This part lines up the twelve teeth at a servo stator's rear and carries the copper links that join their coils. Heights are from the stack's end; angles run anticlockwise, seen from the rear.

- Teeth 0 to 11 every 30°, each with a 2 mm hole at radius 56.2.
- Coil heads with their formers: 13.3 mm high, radius 34 to 54.8.
- Wires, 1.4 mm: starts at radius 51.8, 7.2° past each tooth; finishes at 39.2, 14° before it.
- Links, 2.4 × 0.8 mm, with upright ends at the wires: six join finishes 0–1, 2–3 and so on. Three run from starts 1, 5 and 9 to the opposite start, 75° at radius 46.35, then at 56.2. One at 42.6 joins starts 0, 4 and 8. Three 16° tags leave starts 2, 6 and 10.
- Creepage between links: 2.5 mm.
- A 65 mm rotor passes through; radius 60 is free outside.
- 155 °C; 20 000 a year.

Thirteen links at different voltages, with 24 wires to thread, suit one insulating moulding. I choose flame-retardant PBT with glass; its grade must be proved at 155 °C.

A wall between radii of about 55 and 57.5 stands on the teeth, outside the coil heads. Twelve 2.06 mm pegs, 4 mm long, press into the teeth and line them up. The wall carries a deck at 13.6 mm, just over the coils. The 70 mm hole passes the rotor with 2.5 mm all round.

Each link has its own groove with 0.15 mm of play a side. The floor is 1.2 mm thick and the walls stand 1.5 mm above the copper, so between two flat strips a leakage path has to climb out of one groove and down into the next. Beside an upright end it climbs only once, and this sets the walls' height: from the link at 46.35 to a tag's upright it runs up the wall and, when the links' play brings them together, only 1.05 mm across. Walls of 1.3 mm would give 2.35 mm, 0.15 mm too little; 1.5 mm gives 2.55 mm.

Every wire passes the floor through a funnel that narrows from 2.6 to 1.7 mm, because 24 ends must find their holes at once. The tool parts under the deck, and pins in its lower half form the funnels.

The part in CadQuery (millimetres):

```python
"""Connection ring. Pegs the teeth together at the rear, and carries each link in a walled groove of its own."""

import math
import cadquery as cq

TEETH = 12
TOOTH_W = 11
YOKE_Y = 52.5
RING_PEG_R = 56.2
PEG_D = 2
COPPER_D = 1.4
WIRE_PITCH = 1.48
FIRST_LAYER, FIRST_ROW = TOOTH_W / 2 + 1, YOKE_Y - 1.1
DECK_Z, DECK_FLOOR, GROOVE_WALL = 13.6, 1.2, 1.5  # the connection ring's deck, behind the stack; its walls stand over the links, for 2.5 of creepage even where the path climbs only once
LINK_T, LINK_W, LINK_BEND, LINK_PLAY = 0.8, 2.4, 0.8, 0.15
DECK_T = DECK_FLOOR + LINK_T + GROOVE_WALL
STAR_LANE, INNER_LANE, OUTER_LANE = 42.6, 46.35, 56.2
HOOK_R = COPPER_D / 2
HOOK_NECK = 0.5
TAG_SWEEP = 16


def polar(radius, degrees):
    return radius * math.cos(math.radians(degrees)), radius * math.sin(math.radians(degrees))


def turned(point, degrees):
    return polar(math.hypot(*point), math.degrees(math.atan2(point[1], point[0])) + degrees)


def add_pegs(spots, length):
    """Pegs below z = 0, with a lead-in, tight in the laminations."""
    radius = PEG_D / 2 + 0.03
    peg = (
        cq.Workplane("XZ")
        .polyline([(0, 0), (radius, 0), (radius, 0.5 - length), (radius - 0.3, -length), (0, -length)])
        .close()
        .revolve(360, (0, 0, 0), (0, 1, 0))
        .val()
    )
    return cq.Workplane("XY").pushPoints(spots).eachpoint(lambda place: peg.moved(place), True)


def coil_legs():
    """Where the wire runs along the slots, in the order of winding: 28 turns in three layers, as (x, y, layer)."""
    first = [(side, row, 0) for row in range(11) for side in (-1, 1)]
    second = [(-1, 10, 1)] + [(side, row, 1) for row in range(9, 0, -1) for side in (1, -1)]
    third = [(1, 1, 2)] + [(side, row, 2) for row in range(2, 8) for side in (-1, 1)] + [(-1, 8, 2), (1, 9, 2)]
    return [(side * (FIRST_LAYER + layer * WIRE_PITCH), FIRST_ROW - row * WIRE_PITCH, layer) for side, row, layer in first + second + third]


def end_place(radius, degrees, turn=0):
    """A link's end at a wire, turned from the radial direction."""
    return cq.Location((*polar(radius, degrees), 0), (0, 0, 1), degrees + turn)


COIL_START, COIL_FINISH = coil_legs()[0][:2], coil_legs()[-1][:2]
TOOTH_ANGLES = [360 / TEETH * k for k in range(TEETH)]
RING_PEG_SPOTS = [polar(RING_PEG_R, 90 + angle) for angle in TOOTH_ANGLES]
START_R, START_ANGLE = math.hypot(*COIL_START), math.degrees(math.atan2(COIL_START[1], COIL_START[0]))
FINISH_R, FINISH_ANGLE = math.hypot(*COIL_FINISH), math.degrees(math.atan2(COIL_FINISH[1], COIL_FINISH[0]))
SHORT_LINK_TEETH, LONG_LINK_TEETH, TAG_TEETH, STAR_TEETH = (0, 2, 4, 6, 8, 10), (1, 5, 9), (2, 6, 10), (0, 4, 8)
HOOK_FOOT = HOOK_R + LINK_T + LINK_BEND  # from the wire back to where the strip begins to rise
HOOK_SIDE = HOOK_NECK + LINK_W / 2  # from the wire across to the middle of the strip
SHORT_ENDS = [(end_place(FINISH_R, FINISH_ANGLE + 30 * k, -90 * hand), hand) for k, hand in enumerate((1, -1))]
TAG_ENDS = [(end_place(START_R, START_ANGLE + TAG_SWEEP * k, -90 * hand), hand) for k, hand in enumerate((1, -1))]
LONG_ENDS = [(end_place(START_R, START_ANGLE + angle, angle), -1) for angle in (0, 180)]
STAR_ENDS = [(end_place(START_R, START_ANGLE + TOOTH_ANGLES[tooth]), -1) for tooth in STAR_TEETH]

RING_RADII = (54.9, 57.5)
DECK_RADII = (35, 58.7)
WIRE_SPOTS = [turned(spot, angle) for spot in (COIL_START, COIL_FINISH) for angle in TOOTH_ANGLES]
(inner, outer), (hole, rim), top = RING_RADII, DECK_RADII, DECK_Z + DECK_T

GROOVE_W = LINK_W + 2 * LINK_PLAY
GROOVE_DEPTH = DECK_T - DECK_FLOOR
GROOVE_END = LINK_PLAY - HOOK_R  # along an end's strip, behind the wire


def strip_point(end, along, across=0):
    """On an end's strip: along from the wire, and across from the strip's middle toward the wire."""
    place, hand = end
    return (place * cq.Location((along, hand * (across - HOOK_SIDE), 0))).toTuple()[0][:2]


def deck_top():
    return cq.Workplane("XY", origin=(0, 0, top))


def bow(ends):
    """A groove for a flat arc of strip between two ends that face away from each other."""
    begin, finish = ends
    side = GROOVE_W / 2
    return (
        deck_top()
        .moveTo(*strip_point(begin, GROOVE_END, side))
        .lineTo(*strip_point(begin, -HOOK_FOOT, side))
        .tangentArcPoint(strip_point(finish, -HOOK_FOOT, side), relative=False)
        .lineTo(*strip_point(finish, GROOVE_END, side))
        .lineTo(*strip_point(finish, GROOVE_END, -side))
        .lineTo(*strip_point(finish, -HOOK_FOOT, -side))
        .tangentArcPoint(strip_point(begin, -HOOK_FOOT, -side), relative=False)
        .lineTo(*strip_point(begin, GROOVE_END, -side))
        .close()
        .extrude(-GROOVE_DEPTH)
    )


def on_lane(end, lane):
    """How far along an end's strip, and at which angle, its middle meets a lane."""
    reach = math.sqrt(lane**2 - HOOK_SIDE**2)
    along = -abs(reach - START_R)
    x, y = strip_point(end, along)
    return along, math.degrees(math.atan2(y, x))


def arc_groove(radius, begin, end):
    """A round-ended groove along a lane, counterclockwise from begin to end."""
    sweep = (end - begin) % 360
    middle, end = begin + sweep / 2, begin + sweep
    near, far = radius - GROOVE_W / 2 - 0.01, radius + GROOVE_W / 2 + 0.01
    return (
        deck_top()
        .moveTo(*polar(near, begin))
        .threePointArc(polar(near, middle), polar(near, end))
        .tangentArcPoint(polar(far, end), relative=False)
        .threePointArc(polar(far, middle), polar(far, begin))
        .tangentArcPoint(polar(near, begin), relative=False)
        .close()
        .extrude(-GROOVE_DEPTH)
    )


def spoke_groove(end, lane):
    """A straight groove from a lane to the wire."""
    along, side = on_lane(end, lane)[0], GROOVE_W / 2
    corners = [(along, -side), (GROOVE_END, -side), (GROOVE_END, side), (along, side)]
    return deck_top().polyline([strip_point(end, *corner) for corner in corners]).close().extrude(-GROOVE_DEPTH)


def long_link_groove():
    cross = START_ANGLE + 75
    begin, end = on_lane(LONG_ENDS[0], INNER_LANE)[1], on_lane(LONG_ENDS[1], OUTER_LANE)[1]
    crossing = (
        deck_top()
        .moveTo((INNER_LANE + OUTER_LANE) / 2, 0)
        .rect(OUTER_LANE - INNER_LANE, GROOVE_W)
        .extrude(-GROOVE_DEPTH)
        .rotate((0, 0, 0), (0, 0, 1), cross)
    )
    return (
        arc_groove(INNER_LANE, begin, cross)
        .union(crossing)
        .union(arc_groove(OUTER_LANE, cross, end))
        .union(spoke_groove(LONG_ENDS[0], INNER_LANE))
        .union(spoke_groove(LONG_ENDS[1], OUTER_LANE))
    )


def star_link_groove():
    begin, end = (on_lane(STAR_ENDS[k], STAR_LANE)[1] for k in (0, -1))
    groove = arc_groove(STAR_LANE, begin, end)
    for star_end in STAR_ENDS:
        groove = groove.union(spoke_groove(star_end, STAR_LANE))
    return groove


LINKS = [(bow(SHORT_ENDS), SHORT_LINK_TEETH), (long_link_groove(), LONG_LINK_TEETH), (star_link_groove(), (0,)), (bow(TAG_ENDS), TAG_TEETH)]

ring = (
    cq.Workplane("XZ")
    .polyline([(inner + 0.2, 0), (outer - 0.2, 0), (outer, DECK_Z), (rim, DECK_Z), (rim - 0.1, top), (hole + 0.1, top), (hole, DECK_Z), (inner, DECK_Z)])
    .close()
    .revolve(360, (0, 0, 0), (0, 1, 0))
    .union(add_pegs(RING_PEG_SPOTS, 4))
)
for groove, teeth in LINKS:
    for tooth in teeth:
        ring = ring.cut(groove.rotate((0, 0, 0), (0, 0, 1), TOOTH_ANGLES[tooth]))
ring = ring.cut(deck_top().pushPoints(WIRE_SPOTS).circle(1).extrude(-GROOVE_DEPTH))

funnel = cq.Solid.makeCone(1.3, 0.85, DECK_FLOOR)
funnels = cq.Workplane("XY", origin=(0, 0, DECK_Z)).pushPoints(WIRE_SPOTS).eachpoint(lambda place: funnel.moved(place), True)
ring = ring.cut(funnels)  # funnels for the coils' ends

result = ring
```
